- Raised guard round the foot of an emergency stop on a machine's front. It must never hinder pressing or releasing the button.
- It stands on a square plate of 304 stainless steel, 59.5 mm wide and 1.5 mm thick, and is joined to it for good.
- Datum: the plate's front face and the button's axis.
- Button: a 38 mm mushroom head. At rest its rim starts 19 mm above the plate; pressed, it latches 5 mm lower. The operator grips the head and twists it to release.
- Two screws hold the plate, 21.5 mm across and 21.5 mm up or down from the axis, on one diagonal. Their heads are 5.5 mm wide and must stay within reach.
- Knocks from passing hands and cassettes; wiped down in a clean room.
- 120 needed each year.

The latched button limits the height. Its rim then stands 14 mm above the plate, and fingers must get round it to twist. Between this ring and the head there are only 4.5 mm, too little for a finger, so a ring higher than 14 mm would get in the way. At 8 mm it ends 6 mm below the rim.

The outside diameter is 50 mm. The screw heads begin 27.7 mm from the axis, so the ring clears them by 2.7 mm and a screwdriver still fits.

A slice of 304 tube gives this shape with two saw cuts, and nothing has to be rolled or turned. The wall is 1.5 mm, as thick as the plate, so both edges melt evenly when they are TIG-welded. The same steel on both sides keeps the joint free of galvanic corrosion. The heat tint beside the weld could still rust, so it is pickled off before the button is fitted. Tumbling takes the saw's burrs off, since hands come close to the upper edge.

The part in FreeCAD (millimetres):

```python
"""Guard ring."""

import FreeCAD as App
import Part
from FreeCAD import Vector

PLATE_T = 1.5
GUARD_D = 50
GUARD_H = 8

outside = GUARD_D
bore = GUARD_D - 2 * PLATE_T
length = GUARD_H

piece = Part.makeCylinder(outside / 2, length)
piece = piece.cut(Part.makeCylinder(bore / 2, length))

result = piece
Part.show(result)
```
